When the driver pulls a steering lever fully, this part must stop that track by holding its sliding pinion to the gearbox case. Two per machine, 60 a year, in oil.

All positions run outwards along the shaft from the gearbox's middle. The pinion ends in three dogs of 44° arc, 27.2 to 36 mm in diameter and 3.5 mm high, with flanks leaning 30°. Their tips rest at 58.5 mm and move out by 7 mm. This part must not touch them in the first 4.5 mm of that travel.

The shaft's ball bearing, 40 mm outside, starts at 80 mm. The case has a machined face at 84 mm, 76 mm across, with three 9 mm holes on a 58 mm circle. A coil spring 26 mm outside passes through the middle.

With half the machine's weight on that track, torque reaches 75 N m. The hold must release under load when the lever is let go.

Free travel of 4.5 mm puts the ring's dog tips at 63 mm, so 2.5 mm of the pinion's stroke is left for engagement. The ring has three dogs of 44° arc. The gaps between them leave the pinion's dogs 32° in which to enter.

The flanks lean 30° to match the pinion. Torque therefore pushes the two apart, and the hold lets go with the lever. The price is a push back on the lever while it is held.

A 74 mm flange, 10 mm thick, lies on the case face, with three M8 threads for screws from outside. A 40.1 mm recess fits over the bearing's outer ring and centres the dogs on the shaft. The 27.2 mm bore clears the spring by 0.6 mm all round.

I turn it from 16MnCr5, mill the dogs, tap it, and harden only the dogs, where the knocks fall.

The model, in CadQuery:

```python
"""Lock ring."""

import math
import cadquery as cq

END_PLAY = 0.2  # along a shaft, at a circlip or behind a bearing
CASE_ROOM = 82
BEARING_X = 80
DOGS = 3
DOG_L = 3.5
DOG_D = 36
DOG_BORE = 27.2
LOCK_ARC, LOCK_LEAN, LOCK_GAP, LOCK_D, LOCK_T, LOCK_BOLTS, LOCK_SEAT = 44, 30, 1, 74, 10, 58, CASE_ROOM + 2
CLUTCH_END = 55


def polar(centre, r, degrees):
    return (centre[0] + r * math.cos(math.radians(degrees)), centre[1] + r * math.sin(math.radians(degrees)))


def wedge(arc, inset=0, reach=DOG_D):
    """The corners of a sector about X, its flanks set in from the radii."""
    apex = (inset / math.sin(math.radians(arc / 2)), 0)
    return [polar(apex, reach, -arc / 2), apex, polar(apex, reach, arc / 2)]


def dog_inset(lean):
    return DOG_L / 2 * math.tan(math.radians(lean))


def cut_dogs(body, z, arc, lean=0):
    """Leaves dogs of that arc, the first on X, in the ring above z. Their flanks are radial at half height."""
    gap_arc = 360 / DOGS - arc
    gap = (
        cq.Workplane("XY", origin=(0, 0, z))
        .polyline(wedge(gap_arc, -dog_inset(lean))).close()
        .workplane(offset=DOG_L)
        .polyline(wedge(gap_arc, dog_inset(lean))).close()
        .loft(ruled=True)
    )
    for k in range(DOGS):
        body = body.cut(gap.rotate((0, 0, 0), (0, 0, 1), (k + 0.5) * 360 / DOGS))
    return body


LOCK_RING_SPOTS = [polar((0, 0), LOCK_BOLTS / 2, 360 * k / DOGS) for k in range(DOGS)]
LOCK_X = CLUTCH_END + 2 * DOG_L + LOCK_GAP  # the tips of the ring's dogs
LOCK_RING = [
    (DOG_BORE / 2, LOCK_X),
    (DOG_D / 2, LOCK_X),
    (DOG_D / 2, LOCK_SEAT - LOCK_T),
    (LOCK_D / 2, LOCK_SEAT - LOCK_T),
    (LOCK_D / 2, LOCK_SEAT),
    (40.1 / 2, LOCK_SEAT),
    (40.1 / 2, BEARING_X - END_PLAY),
    (DOG_BORE / 2, BEARING_X - END_PLAY),
]  # centred on the shaft's bearing

# a lead-in chamfer on each outside edge: those of both ends, the rim and the bore
outside_edges = (
    cq.selectors.StringSyntaxSelector("<Z or >Z")
    + cq.selectors.RadiusNthSelector(0)
    + cq.selectors.RadiusNthSelector(-1)
)

ring = (
    cq.Workplane("XZ")
    .polyline(LOCK_RING).close()
    .revolve(360, (0, 0, 0), (0, 1, 0))
    .edges(outside_edges).chamfer(0.3)
)
ring = cut_dogs(ring, LOCK_X, LOCK_ARC, LOCK_LEAN)
ring = ring.cut(
    cq.Workplane("XY", origin=(0, 0, LOCK_SEAT + 1))
    .pushPoints(LOCK_RING_SPOTS)
    .circle(8 / 2)
    .extrude(-(LOCK_T + 2))
)

result = ring
```
